A strapped battery must not slide on the smooth top deck of a quadcopter. This pad lies between them. Datum: the craft's centre, y toward the tail.

The deck is 27.6 mm wide from y = -28.5 to 28.5, 32 mm from 31.5 to 41, then about 23 mm. It has triangular windows, mirrored in both axes: (1.6, 17.8) (8.9, 27.5) (1.6, 37); (1.5, 15) (8.8, 6) (8.8, 24); (1.6, 1.5) (9.8, 1.5) (1.6, 11.8). Battery leads rise through a window from y = 42 to 70, 12 mm wide and narrowing to 10 at the rear. Flush screw heads, 6 mm across, at (±10, 35.5) must stay within reach.

The load is 15 N at rest and 85 N at full throttle. It works outdoors, -10 to 40 °C. 20,000 a year.

Grip matters here, not strength: 85 N over some 1,500 mm² is only 0.06 MPa. EPDM stays soft in frost and stands sun. I take 1 mm sheet with an embossed face and adhesive on its back, so the pad needs no fastener.

One stroke of a steel-rule die cuts the outline and every opening together, so following the deck's shape costs nothing extra. Ten windows match those in the deck and save weight. Two 6.5 mm holes leave the screw heads free for a key.

The pad runs from y = -28 to 63. At the rear it splits into two legs beside the lead window, which support the back of the battery without touching the leads. The front edge has a V that leaves most of the deck's two windows there open. The small square dimples, 0.15 mm deep, come with the sheet.

The part in CadQuery (millimetres):

```python
"""Battery pad."""

import math
import cadquery as cq

PAD_T = 1
SINK_D = 6  # DIN 7991 M3 countersunk head
MID_POST = (10, 35.5)
CORNER_R = 1.1  # windows, as in the deck, where a 2 mm router bit cuts them
TAIL_HALF = [(15, 91, 5), (6, 91, 2), (4, 88.5, 2.2)]
TOP_HALF = [(6, -71.5, 5), (9.3, -79.3, 1.2), (16, -77.3, 6), (22.3, -69.8, 4.5), (14.7, -62.5, 3), (14.7, -43, 4), (16, -40, 4), (16, -31.5, 3), (13.8, -28.5, 3),
            (13.8, 28.5, 3), (16, 31.5, 3), (16, 41, 3), (12, 44, 3), (11, 68, 6), (15, 76, 6)] + TAIL_HALF
TRUSS_WINDOWS = [[(1.6, 17.8), (8.9, 27.5), (1.6, 37)], [(1.5, 15), (8.8, 6), (8.8, 24)], [(1.6, 1.5), (9.8, 1.5), (1.6, 11.8)]]  # mirrored fore and aft too
PAD_HALF = [(0, -19, 1), (9.5, -28, 1), (13.8, -26, 1.5)] + TOP_HALF[9:13] + [(11.2, 63, 1.5), (5.3, 63, 1.5), (6, 42, 2)]
PAD_HOLE_D = SINK_D + 0.5
DIMPLE, DIMPLE_PITCH, DIMPLE_DEPTH = 0.8, 2.1, 0.15  # the pad's sheet comes embossed


def rounded(corners):
    """A closed outline from corners (x, y, radius)."""
    points = [cq.Vector(x, y) for x, y, _ in corners]
    outline = cq.Workplane("XY")
    for k, (_, _, r) in enumerate(corners):
        p = points[k]
        a = (points[k - 1] - p).normalized()
        b = (points[(k + 1) % len(points)] - p).normalized()
        half = a.getAngle(b) / 2
        back = r / math.tan(half)
        start, end = p + a * back, p + b * back
        middle = p + (a + b).normalized() * (r / math.sin(half) - r)
        outline = outline.lineTo(start.x, start.y) if k else outline.moveTo(start.x, start.y)
        outline = outline.threePointArc((middle.x, middle.y), (end.x, end.y))
    return outline.close()


def flipped(corners, sx=-1, sy=1):
    return [(sx * c[0], sy * c[1], *c[2:]) for c in (corners[::-1] if sx * sy < 0 else corners)]


def whole(half):
    """A symmetric outline from its +x half."""
    return half + flipped([c for c in half if c[0]])


def pair(place):
    return [(-place[0], place[1]), place]


def truss_windows():
    return [flipped(w, sx, sy) for w in TRUSS_WINDOWS for sx in (1, -1) for sy in (1, -1)]


def pad_windows():
    return [[(*c, CORNER_R) for c in window] for window in truss_windows() if min(c[1] for c in window) > PAD_HALF[1][1]]


pad = rounded(whole(PAD_HALF)).extrude(PAD_T)
for window in pad_windows():
    pad = pad.cut(rounded(window).extrude(PAD_T))
pad = pad.cut(cq.Workplane("XY").pushPoints(pair(MID_POST)).circle(PAD_HOLE_D / 2).extrude(PAD_T))

body, face, step = pad.solids().val(), pad.faces("<Z").val(), DIMPLE_PITCH / 2
rim, box = cq.Compound.makeCompound(face.Edges()), face.BoundingBox()
grid = [(i * step, j * step) for i in range(int(box.xmin / step), int(box.xmax / step) + 1) for j in range(int(box.ymin / step), int(box.ymax / step) + 1) if (i + j) % 2 == 0]
spots = [(x, y) for x, y in grid if body.isInside((x, y, PAD_T / 2)) and cq.Vertex.makeVertex(x, y, 0).distance(rim) > DIMPLE]
dimples = cq.Workplane("XY", origin=(0, 0, PAD_T)).pushPoints(spots).rect(DIMPLE, DIMPLE).extrude(-DIMPLE_DEPTH)

result = pad.cut(dimples)
```
